The output shaft of an air-driven rotary actuator, turned by two racks on opposite sides. Heights are from the housing's underside.

- Racks: module 1, 20°, centred at 14.5, reference lines 8.3 mm from the axis; 25.1 mm of travel gives 180°.
- Bearings 10 × 19 × 5, at 2 to 7 and 25 to 30. The shaft must lift out upward by hand, taking the upper one along.
- Room round the teeth: 19.6 mm across, from 7 to 25.
- Hub: 10 g6, tip at 59. Key 4 × 4 × 20, ending 3 mm below the tip. At either end of the swing the key lies in line with the racks, and a tooth points squarely at each rack.
- Loads: 8 N m at a stop, 49 N sideways at 46, 29 N along the axis either way.
- 20,000 a year.

Travel of 25.1 mm for half a turn means a pitch radius of 8 mm, so 16 teeth. The racks' distance asks for a profile shift of 0.3, which also avoids undercut. Pinion and shaft are one piece of 42CrMo4, turned and hobbed, with hardened teeth and ground journals. Tip and foot each have a centre hole, 4 mm across and 60°, so that the journals are ground true to each other between centres. With one in the tip alone, a chuck would have to grip the foot, and the lower journal couldn't be ground in the same setting.

The pinion is 12 mm wide and 18.6 mm across, which clears the housing. A 1 mm chamfer at its lower end leads the teeth into the racks. One tooth lines up with the keyway, so key and racks agree.

Shoulders of 12 mm rest on both inner rings and carry the axial load in either direction. The upper journal is 10.005 mm, a press fit. The lower is 9.99 mm and slides out by hand.

Beside each shoulder a 9.5 mm relief lets the grinding wheel run out. Torsion there is 16 × 8,000 / (π × 9.5³) = 48 MPa, and about the same at the keyway.

The part in FreeCAD (millimetres):

```python
"""Shaft."""

import math
import FreeCAD as App
import Part
from FreeCAD import Vector

LEAD_IN = 0.4  # chamfer at the shaft's foot
EDGE = 0.3  # broken edge
BODY_H = 29
AXIS_H = BODY_H / 2
BEARING_W = 5
LOWER_BEARING_Z = 2
RETAINER_T = 4
RECESS_Z = BODY_H - RETAINER_T
SHAFT_D, SHAFT_OUT, TIP_CHAMFER = 10, 30, 1
SLIDE_D = 9.99  # 10 g6 for the hub, and in the lower bearing, out of which the shaft lifts for a change of seals
JOURNAL_D, JOURNAL_TOP = 10.005, 30.2  # 10 k5 in the upper bearing
SHAFT_FOOT, SHAFT_TOP = 1.5, BODY_H + SHAFT_OUT
SHOULDER_D, SHOULDER_Z = 12, (LOWER_BEARING_Z + BEARING_W, RECESS_Z)
RELIEF_D, RELIEF_W = 9.5, 1  # run-out for the grinding wheel
CENTRE_D, CENTRE_DRILL, CENTRE_DEPTH = 4, 2, 4  # centre holes in tip and foot, 60 degrees
KEYWAY_W, KEYWAY_DEPTH, KEY_FROM_TIP = 3.98, 2.5, 3  # P9
KEY_L = 20
KEY_Z = SHAFT_TOP - KEY_FROM_TIP - KEY_L / 2
MODULE, TEETH, PRESSURE_ANGLE, SHIFT, BACKLASH, PINION_W = 1, 16, 20, 0.3, 0.06, 12
MESH_LEAD = 1  # chamfer on the ends of the teeth that enter the racks
PITCH_R, PITCH = MODULE * TEETH / 2, math.pi * MODULE
TIP_R, ROOT_R = PITCH_R + (1 + SHIFT) * MODULE, PITCH_R - (1.25 - SHIFT) * MODULE
PINION_Z = (AXIS_H - PINION_W / 2, AXIS_H + PINION_W / 2)


def centre_hole(point=118):
    """Radius and depth of a centre hole, from its mouth to the drill's point."""
    r = CENTRE_DRILL / 2
    return [(CENTRE_D / 2, 0), (r, (CENTRE_D / 2 - r) / math.tan(math.radians(30))), (r, CENTRE_DEPTH),
            (0, CENTRE_DEPTH + r / math.tan(math.radians(point / 2)))]


def shaft_profile():
    """Radius and height from the tip down, with the reliefs."""
    r, foot, s, c = JOURNAL_D / 2, SLIDE_D / 2, SHOULDER_D / 2, EDGE
    relief = RELIEF_D / 2
    (low, high), (under, over) = SHOULDER_Z, PINION_Z
    return [(r - TIP_CHAMFER, SHAFT_TOP), (foot, SHAFT_TOP - TIP_CHAMFER + r - foot), (foot, JOURNAL_TOP), (r, JOURNAL_TOP),
            (r, high + RELIEF_W), (relief, high + RELIEF_W), (relief, high), (s, high),
            (s, over), (TIP_R - c, over), (TIP_R, over - c), (TIP_R, under + MESH_LEAD), (TIP_R - MESH_LEAD, under), (s, under),
            (s, low), (relief, low), (relief, low - RELIEF_W), (foot, low - RELIEF_W),
            (foot, SHAFT_FOOT + LEAD_IN), (foot - LEAD_IN, SHAFT_FOOT)]


def pinion_gap():
    """One gap between involute teeth, about the x axis."""
    angle = math.radians(PRESSURE_ANGLE)
    base = PITCH_R * math.cos(angle)
    half = (PITCH / 2 - 2 * SHIFT * MODULE * math.tan(angle) + BACKLASH) / 2 / PITCH_R - (math.tan(angle) - angle)
    rolls = [k * math.sqrt(((TIP_R + EDGE) / base) ** 2 - 1) / 6 for k in range(1, 7)]

    def polar(r, a):
        return Vector(r * math.cos(a), r * math.sin(a), 0)

    flank = [polar(base * math.hypot(1, t), half + t - math.atan(t)) for t in rolls]
    root = polar(ROOT_R, half * 0.7)
    other_flank = [Vector(p.x, -p.y, 0) for p in flank]
    other_root = Vector(root.x, -root.y, 0)
    curve, other_curve = Part.BSplineCurve(), Part.BSplineCurve()
    curve.interpolate(flank)
    other_curve.interpolate(other_flank)
    bottom = Part.makePolygon([other_flank[0], other_root, root, flank[0]])
    edges = [curve.toShape(), Part.makeLine(flank[-1], other_flank[-1]), other_curve.toShape()] + bottom.Edges
    return Part.Face(Part.Wire(edges))


def keyway():
    """The room of the keyway, with round ends."""
    x, r = SHAFT_D / 2 - KEYWAY_DEPTH, KEYWAY_W / 2
    low, high = KEY_Z - KEY_L / 2 + r, KEY_Z + KEY_L / 2 - r
    a, b, c, d = Vector(x, r, low), Vector(x, r, high), Vector(x, -r, high), Vector(x, -r, low)
    slot = Part.Wire([
        Part.makeLine(a, b),
        Part.Arc(b, Vector(x, 0, high + r), c).toShape(),
        Part.makeLine(c, d),
        Part.Arc(d, Vector(x, 0, low - r), a).toShape(),
    ])
    return Part.Face(slot).extrude(Vector(SHAFT_D, 0, 0))


origin, z_axis = Vector(0, 0, 0), Vector(0, 0, 1)

outline = [(r, SHAFT_TOP - depth) for r, depth in reversed(centre_hole())]
outline += shaft_profile()
outline += [(r, SHAFT_FOOT + depth) for r, depth in centre_hole()]
points = [Vector(r, 0, z) for r, z in outline]
profile = Part.Face(Part.makePolygon(points + points[:1]))
profile.rotate(origin, z_axis, 180 + 180 / TEETH)  # the seam falls in a gap of the pinion, away from the keyway
shaft = profile.revolve(origin, z_axis, 360)

gap = pinion_gap().extrude(Vector(0, 0, PINION_W))
gap.translate(Vector(0, 0, PINION_Z[0]))
for i in range(TEETH):
    shaft = shaft.cut(gap.rotated(origin, z_axis, (i + 0.5) * 360 / TEETH))

shaft = shaft.cut(keyway())

result = shaft
Part.show(result)
```
